An energy chain, 74 mm wide and 26 mm high, feeds the travelling carriage of a sheet loader. Its lower run needs a bed along the flat side of a steel box beam. Lengths count from the chain's fixed end, forward. The fixed end's steel plate has two M5 threads, at 10 and 30 mm, 14.5 mm off the chain's middle on the side away from the beam. The chain's loop rolls forward as far as 1,228 mm. Loose leads reach the fixed end from behind and need support over the last 600 mm. The chain must not wander sideways as it rolls. Yearly need: 30.

The part is a long open trough, so a folded channel of 2 mm S235 sheet suits it. The blank is laser cut with its two 5.5 mm screw holes, and two folds finish it.

It is 77 mm wide inside, which leaves the chain 1.5 mm on each side. The walls are 28 mm high inside and so stand 2 mm above the chain. They guide it over its full height and also stiffen the sheet.

The tray is 1,870 mm long. It starts 610 mm behind the fixed end, to carry the leads, and ends 1,260 mm ahead of it, 32 mm past the loop's furthest reach. One wall lies flat against the beam and is welded to it, so no brackets are needed. Two M5 screws hold the chain's end plate from below.

CAD program (FreeCAD, mm):

```python
"""Chain tray. The origin is on the underside, at the middle of its length and width.

y runs forward, with the chain's fixed end at y = -325; the beam is on the +x side and z is up.
"""

import FreeCAD as App
import Part
from FreeCAD import Vector

CLEAR = {3: 3.4, 4: 4.5, 5: 5.5, 6: 6.6, 8: 9, 10: 11, 12: 13.5, 20: 22}


def row(count, pitch, middle=0):
    return [middle + (k - (count - 1) / 2) * pitch for k in range(count)]


TOWER_W = 700
POST = 100
FRAME_IN = TOWER_W / 2 - POST
LINK_END = 40
LINK_PLAY = 1.5
X_CHAIN_W = 74
X_CHAIN_FIXED = 1410
TRAY_Y, TRAY_L, TRAY_H, TRAY_T = 800, 1870, 30, 2
TRAY_W = X_CHAIN_W + 2 * (LINK_PLAY + TRAY_T)
X_CHAIN_X = FRAME_IN - TRAY_W / 2
HANGER_X = 195
CHAIN_HOLES = row(2, 20, LINK_END / 2)


def folded(outside, thickness, length):
    """Sheet folded at right angles along y, inside radius one thickness. outside: its outer corners in x, z, turning left."""
    points = [Vector(x, -length / 2, z) for x, z in outside]
    directions = [(b - a).normalize() for a, b in zip(points, points[1:])]
    normals = [Vector(-d.z, 0, d.x) * thickness for d in directions]
    inside = [p + m + n for p, m, n in zip(points, [Vector()] + normals, normals + [Vector()])]
    section = Part.Face(Part.makePolygon(points + inside[::-1] + points[:1]))
    sheet = section.extrude(Vector(0, length, 0))
    half = Vector(0, length / 2, 0)
    for bends, radius in ((inside[1:-1], thickness), (points[1:-1], 2 * thickness)):
        edges = [e for e in sheet.Edges if any((e.CenterOfMass - p - half).Length < 0.01 for p in bends)]
        sheet = sheet.makeFillet(radius, edges)
    return sheet


tray = folded([(-TRAY_W / 2, TRAY_H), (-TRAY_W / 2, 0), (TRAY_W / 2, 0), (TRAY_W / 2, TRAY_H)], TRAY_T, TRAY_L)
for y in CHAIN_HOLES:
    place = Vector(HANGER_X - X_CHAIN_X, X_CHAIN_FIXED + y - TRAY_Y - TRAY_L / 2, 0)
    tray = tray.cut(Part.makeCylinder(CLEAR[5] / 2, TRAY_T, place))

result = tray
Part.show(result)
```
